In each side case of a pipe crawler, one intermediate gear passes the drive from a pinion to the rear wheel's gear.

- It turns on a needle bearing, 8 x 12 x 10, on a fixed pin.
- Pinion: module 1.25, 18 teeth, 10 wide, 32.5 mm from the pin.
- Wheel gear: module 1.25, 30 teeth, 8 wide, 40 mm from the pin, 166.5 degrees round from the pinion.
- The case's walls are 11 mm apart. Both mating gears start 0.5 mm from the inner wall.
- Tooth force: 1.07 kN rated, 1.23 kN peak, in both directions of travel.
- Speed: up to 30 rpm, in grease.
- Yearly need: 300.

Module and centre distances settle the teeth: 1.25 x (34 + 18) / 2 = 32.5 and 1.25 x (34 + 30) / 2 = 40, so 34 teeth suit both neighbours.

An idler's teeth bend both ways in each turn. At the peak, 1,230 N on the 8 mm that the wheel gear covers gives about 330 MPa at the root. That calls for a case-hardening steel, 16MnCr5: turned, drilled, hobbed and hardened. The bore is ground afterwards to 11.98 mm, so that the needle bearing's cup presses in and takes its true shape.

The teeth are 10 mm wide, like the pinion's. A 16 mm boss stands 0.4 mm out on each side and touches the walls first, which keeps the teeth off them and leaves 0.2 mm of play in all. Six 5 mm holes go through the web; 5.7 mm of rim remains between them and the tooth roots.

The model, in build123d:

```python
"""Drive idler."""

from dataclasses import dataclass
from math import acos, cos, pi, radians, sin, tan
from build123d import *

SIDES = (-1, 1)  # left, right
UP = (0, 0, 1)
PITCH = {2: 0.4, 2.5: 0.45, 3: 0.5, 4: 0.7, 5: 0.8, 6: 1, 8: 1.25}
CLEARANCE = {2: 2.4, 2.5: 2.9, 3: 3.4, 4: 4.5, 5: 5.5, 6: 6.6, 8: 9}
PIN_PRESS = 0.02
DOWEL_PLAY = 0.03
SUNK_HEAD = 2.24  # ISO 10642 head over the thread's diameter


@dataclass(frozen=True)
class Holes:
    """Like holes. at: their mouths, or the seats of their screws; way: out of the work."""
    at: list
    way: tuple
    d: float
    depth: float
    kind: str = "drill"  # drill, flat (bottom), ream or tap
    through: bool = False
    sink: float = 0  # diameter of a countersink
    recess: tuple = ()  # diameter and height of a counterbore above the seat
    fine: float = 0  # pitch, if not coarse
    above: float = 0  # how far a curved face rises over the mouth

    @property
    def pitch(self):
        return self.fine or PITCH[self.d]

    @property
    def core(self):
        """Diameter and full depth of the first drill."""
        if self.kind == "tap":
            return round((self.d - self.pitch) * 20) / 20, self.depth + (0 if self.through else 1.5 * self.pitch + 0.1)
        if self.kind == "ream":
            return round((self.d - 0.2) * 20) / 20, self.depth + (0 if self.through else 0.6)
        return self.d, self.depth

    def lifted(self, by):
        return [tuple(c + w * by for c, w in zip(p, self.way)) for p in self.at]

    def passage(self, thick, sunk=False, **more):
        """The clearance holes in a piece of that thickness which is screwed down here."""
        return Holes(self.lifted(thick), self.way, CLEARANCE[self.d], thick, through=True, sink=SUNK_HEAD * self.d * sunk, **more)

    def slip(self, thick):
        """The holes in a piece of that thickness which slips over dowels that are pressed in here."""
        return Holes(self.at, tuple(-w for w in self.way), self.d + PIN_PRESS + DOWEL_PLAY, thick, "ream", True)


def ring(radius, angles, z):
    return [(radius * cos(radians(a)), radius * sin(radians(a)), z) for a in angles]


TRAIN_MODULE = 1.25
BACKLASH = 0.08
DRIVE_IDLER_TEETH = 34
DRIVE_WIDTH = 10
NEEDLE_CUP, IDLER_BOSS = 12, (16, 0.4)  # needle bearing HK0810; the bosses keep the teeth off the case's walls
IDLER_BORE, IDLER_HOLE, IDLER_HOLE_R = NEEDLE_CUP - 0.02, 5, 11.5


def outline(corners, plane=Plane.XY):
    """A face through corners (u, v), or (u, v, radius) where the corner is rounded."""
    if sum(a[0] * b[1] - b[0] * a[1] for a, b in zip(corners, [*corners[1:], corners[0]])) < 0:
        corners = corners[::-1]
    turns = []
    for before, here, after in zip([corners[-1], *corners], corners, [*corners[1:], corners[0]]):
        corner = Vector(*here[:2])
        if len(here) == 2:
            turns.append([corner])
            continue
        a, b = ((Vector(*p[:2]) - corner).normalized() for p in (before, after))
        half = radians(a.get_angle(b)) / 2
        turns.append([corner + a * (here[2] / tan(half)), corner + (a + b).normalized() * (here[2] / sin(half) - here[2]), corner + b * (here[2] / tan(half))])
    edges = []
    for turn, following in zip(turns, [*turns[1:], turns[0]]):
        if len(turn) == 3:
            edges.append(Edge.make_three_point_arc(*turn))
        if (following[0] - turn[-1]).length > 1e-6:
            edges.append(Edge.make_line(turn[-1], following[0]))
    return plane * Face(Wire(edges))


def half_section(profile):
    """A turned piece's profile (radius, z), for a revolve about Z."""
    return outline(profile, Plane.XZ)


def seats(holes):
    return [Location(Plane(p, z_dir=holes.way)) for p in holes.at]


def drill(*patterns):
    """Takes holes out of the part that is being built."""
    tools = []
    for h in patterns:
        r, (core, deep) = h.d / 2, h.core
        if h.recess:
            profile = [(0, h.recess[1]), (h.recess[0] / 2, h.recess[1]), (h.recess[0] / 2, 0)]
            profile += [(max(h.sink / 2, r), 0)]
        else:
            profile = [(0, h.above), (h.sink / 2 + h.above if h.sink else r, h.above)]
        profile += [(r, r - h.sink / 2)] * bool(h.sink) + [(r, -h.depth)]
        if deep > h.depth:
            profile += [(core / 2, -h.depth), (core / 2, -deep)]
        pointed = not h.through and h.kind in ("drill", "tap")
        tool = Solid.revolve(half_section([*profile, (0, -deep - pointed * core / 2 * tan(radians(20)))]), 360, Axis.Z)
        tools += [place * tool for place in seats(h)]
    add(tools, mode=Mode.SUBTRACT)


def involute(module, teeth, backlash=BACKLASH):
    """Radius and half angle of a tooth: at its foot, where its curve starts, on the pitch circle and at its tip."""
    pitch = module * teeth / 2
    base = pitch * cos(radians(20))

    def half_angle(r):
        pressure = acos(min(base / r, 1))
        return (pi - backlash) / (2 * teeth) + tan(radians(20)) - radians(20) - tan(pressure) + pressure

    return [(r, half_angle(r)) for r in (pitch - module, max(base, pitch - module), pitch, pitch + module)]


def polar(radius, angle):
    return Vector(radius * cos(angle), radius * sin(angle))


def gear_face(module, teeth, z, backlash=BACKLASH):
    """Involute teeth, the first on +X."""
    foot, start, pitch, tip = involute(module, teeth, backlash)
    undercut = start[0] - foot[0] > 0.2 * module
    low, step, edges = foot if undercut else start, 2 * pi / teeth, []
    for k in range(teeth):
        at = lambda p, side, turn=k: polar(p[0], turn * step + side * p[1])
        edges += [Edge.make_three_point_arc(at(start, s), at(pitch, s), at(tip, s)) for s in SIDES]
        edges += [Edge.make_line(at(foot, s), at(start, s)) for s in SIDES if undercut]
        edges += [Edge.make_line(at(tip, -1), at(tip, 1)), Edge.make_three_point_arc(at(low, 1), polar(pitch[0] - 1.25 * module, (k + 0.5) * step), at(low, -1, k + 1))]
    return Pos(0, 0, z) * Face(Wire(edges))


def disc(d, z=0, at=(0, 0)):
    return Face(Wire.make_circle(d / 2, Plane((*at, z))))


def idler_holes(width):
    return Holes(ring(IDLER_HOLE_R, range(0, 360, 60), width), UP, IDLER_HOLE, width, through=True)


teeth = DRIVE_IDLER_TEETH
width = DRIVE_WIDTH

d, high = IDLER_BOSS
with BuildPart() as gear:
    extrude(gear_face(TRAIN_MODULE, teeth, 0), width, dir=UP)
    extrude(disc(d, -high), width + 2 * high)
    Hole(IDLER_BORE / 2)
    drill(idler_holes(width))

result = gear.part
```
